This is the longest dry section of an underwater vehicle that works at 600 m (6 MPa). Aim for collapse at twice that.

It stands between two bulkhead flanges, 324 mm across and 980 mm apart, and must be flush with them. They push on its ends with 495 kN. From each flange a spigot reaches 45 mm in: 308.8 mm across for the first 16 mm, then 305.9 mm. Measured from the flange, it has six M6 threads at 11 mm (30° from the top, then every 60°) and O-ring grooves starting at 23 and 33 mm. The grooves are 4.8 mm wide with a 300.5 mm root, for 3.53 mm cord. A 4 mm pin stands out 22.5 mm at the top, on radius 158.25 mm.

Equipment frames of 302 mm slide through. Crews part the joints with two levers. Salt water outside; twelve a year.

Buckling sets the wall. In 7075-T6, 10 mm over the 890 mm between spigots collapses at about 12 MPa; 9 mm would give about 9. Hoop stress is only 6 × 324 / 20 = 97 MPa. The 304 mm bore lets the 302 mm frames pass.

Stock tube, bored and turned true, is sawn 4 mm over length and faced square to 980 mm, as the ends carry the flanges' push; only the ends need work. Each starts with a 309 mm mouth, 17 mm deep. The O-rings stand about 307.6 mm across, so they pass the screw holes untouched. A 30° ramp then leads them into a 306 mm bore, which squeezes the cord by 22 % and runs to 47 mm, past the spigot's end.

Six countersunk M6 holes, 11 mm from each end, keep the heads flush and lie outside the seals. A 4.2 mm hole in each end face takes the pin. Two notches in each end, 16 mm wide and 3 mm deep, take the levers.

The part in build123d (millimetres):

```python
"""Battery tube, drawn where it lies in the hull: x is the station aft of the vehicle's nose tip, z counts up from the hull axis. The flanges' faces are at x = 1155 and 2135."""

import math
from dataclasses import dataclass
from build123d import *

HULL_D, WALL = 324, 10  # the longest span collapses at 12 MPa, twice the working pressure
HULL_R = HULL_D / 2
BORE_R = HULL_R - WALL
SHORT_TUBES, SHORT_WALL = ("Payload tube", "Control tube"), 9.5  # the hull's shorter dry tubes: they collapse at 19 and 14 MPa
DOME_L = 415
DOME_LAP = 30
DOME_SEAT_D = 310.2
DOME_INSERT = (6, 5)
NOSE_WALL = 12
BULKHEAD_X = (550, 1150, 2140, 3040)  # nose, payload, battery and wet section each end at one
TAIL_X = 3810
SEAT_D = 306
SEAT_L = 47
RELIEF_D, RELIEF_L = 309, 17  # the mouth, in which the O-rings pass the screw holes untouched
FLANGE_W = 10
RAMP = math.sqrt(3)  # length to rise of a 30 degree lead-in
EDGE = 0.5
JOINT_SCREW_AT, JOINT_CLOCKS = 11, range(30, 360, 60)  # flush and painted over
PIN_D, PIN_L, PIN_R = 4, 55, (HULL_D + RELIEF_D) / 4  # clocking pin: it enters before the rings grip
PRY_NOTCH, PRY_CLOCKS = (16, 3), (15, 195)  # for two levers that part a joint
DRAINS, VENTS, FLOOD_X = (20, (180, 200)), (12, (350,)), (435, 463)  # size and clocks in the nose ring: the nose fills or empties in 15 s
METRIC = {3: (0.5, 3.4, 5.5), 4: (0.7, 4.5, 7), 5: (0.8, 5.5, 8.5), 6: (1, 6.6, 10), 8: (1.25, 9, 13), 12: (1.75, 13.5, 18), 16: (2, 17.5, 24)}
SUNK = 0.3  # how far a countersunk head lies under its face


def aft(x, y=0, z=0):
    return Pos(x, y, z) * Rot(0, 90, 0)


def fore(x, y=0, z=0):
    return Pos(x, y, z) * Rot(0, -90, 0)


def radial(x, clock, r):
    """A place that faces out from the hull axis. Clock 0 is up, 90 is port."""
    return Pos(x, 0, 0) * Rot(clock, 0, 0) * Pos(0, 0, r)


def outline(points, plane=Plane.XY):
    with BuildSketch(plane) as sketch:
        with BuildLine():
            Polyline(*points, close=True)
        make_face()
    return sketch.sketch


def turned(outer, inner=None, axis=Axis.X):
    """Revolves what lies between two (station, radius) lines, in the piece being built."""
    inner = inner or [(outer[0][0], 0), (outer[-1][0], 0)]
    revolve(outline(outer + inner[::-1], Plane.XY if axis == Axis.X else Plane.ZX), axis)


@dataclass
class Holes:
    """Like holes. Each place lies on the surface, its z pointing out of the work. A thread is drawn at its major diameter."""

    places: list
    d: float
    depth: float
    through: bool = False
    pitch: float = 0
    sink: float = 0
    counter: tuple = ()
    reamed: bool = False

    @property
    def drill_d(self):
        return round(self.d - self.pitch, 1)

    @property
    def drill_depth(self):
        return self.depth + (0 if self.through else 2 * self.pitch)

    def profile(self):
        r, core = self.d / 2, self.drill_d / 2
        if self.sink:
            mouth = [(1, self.sink / 2 + 1), (r - self.sink / 2, r)]
        elif self.counter:
            mouth = [(0.5, self.counter[0] / 2), (-self.counter[1], self.counter[0] / 2), (-self.counter[1], r)]
        else:
            mouth = [(0.5, r)]
        if self.through:
            return [(mouth[0][0], 0), *mouth, (-self.depth - 0.5, r), (-self.depth - 0.5, 0)]
        run_out = [(-self.depth, core), (-self.drill_depth, core)] if self.pitch else []
        return [(mouth[0][0], 0), *mouth, (-self.depth, r), *run_out, (-self.drill_depth - 0.6 * core, 0)]


def clearance(m, places, depth, sunk=False, counter=()):
    return Holes(places, METRIC[m][1], depth, True, sink=2.24 * m + 2 * SUNK if sunk else 0, counter=counter)


def drill(*patterns):
    """Cuts the holes in the piece being built."""
    for holes in patterns:
        bit = Solid.revolve(outline(holes.profile(), Plane.ZX).face(), 360, Axis.Z)
        with Locations(*holes.places):
            add(bit, mode=Mode.SUBTRACT)


TUBES = {  # first and last station
    "Nose ring": (DOME_L - DOME_LAP, BULKHEAD_X[0] - FLANGE_W / 2),
    "Payload tube": (BULKHEAD_X[0] + FLANGE_W / 2, BULKHEAD_X[1] - FLANGE_W / 2),
    "Battery tube": (BULKHEAD_X[1] + FLANGE_W / 2, BULKHEAD_X[2] - FLANGE_W / 2),
    "Wet tube": (BULKHEAD_X[2] + FLANGE_W / 2, BULKHEAD_X[3] - FLANGE_W / 2),
    "Control tube": (BULKHEAD_X[3] + FLANGE_W / 2, TAIL_X),
}
DOME_SCREW_X = DOME_L - DOME_LAP / 2
NOSE_BORE_R = HULL_R - NOSE_WALL


def screw_ring(x, r=HULL_R, clocks=JOINT_CLOCKS):
    return [radial(x, clock, r) for clock in clocks]


DOME_INSERT_HOLES = Holes(screw_ring(DOME_SCREW_X, DOME_SEAT_D / 2), DOME_INSERT[0], DOME_SEAT_D / 2 - NOSE_BORE_R, True)


def bore_r(name):
    return HULL_R - SHORT_WALL if name in SHORT_TUBES else BORE_R


def seat_line(end, way, bore=BORE_R):
    """The mouth and the sealing bore in a tube's end, with a ramp at each step; way points into the tube."""
    mouth, seat = RELIEF_D / 2, SEAT_D / 2
    line = [(0, mouth + EDGE), (EDGE, mouth), (RELIEF_L, mouth), (RELIEF_L + (mouth - seat) * RAMP, seat), (SEAT_L, seat), (SEAT_L + (seat - bore) * RAMP, bore)]
    return [(end + way * at, r) for at, r in line]


def joint_holes(*joints):
    """For the screws and the clocking pin of tube ends (station, way into the tube)."""
    return [
        clearance(6, [p for x, way in joints for p in screw_ring(x + way * JOINT_SCREW_AT)], WALL, sunk=True),
        Holes([(fore if way > 0 else aft)(x, 0, PIN_R) for x, way in joints], PIN_D + 0.2, (PIN_L - FLANGE_W) / 2 + 1),
    ]


def tube_holes(name):
    start, end = TUBES[name]
    if name != "Nose ring":
        return joint_holes((start, 1), (end, -1))
    flood = [Holes([p for x in FLOOD_X for p in screw_ring(x, clocks=clocks)], d, NOSE_WALL + 0.5, True) for d, clocks in (DRAINS, VENTS)]
    return [*joint_holes((end, -1)), DOME_INSERT_HOLES, *flood]


def hull_tube(name):
    """Of tube that comes bored and turned true. The vacuum of the leak test draws a dry joint home."""
    start, end = TUBES[name]
    turned([(start, HULL_R), (end, HULL_R)], seat_line(start, 1, bore_r(name)) + seat_line(end, -1, bore_r(name))[::-1])
    drill(*tube_holes(name))
    with Locations(*[radial(x, clock, PIN_R) for x in (start, end) for clock in PRY_CLOCKS]):
        Box(2 * PRY_NOTCH[1], PRY_NOTCH[0], WALL, mode=Mode.SUBTRACT)


with BuildPart() as tube:
    hull_tube("Battery tube")

result = tube.part
```
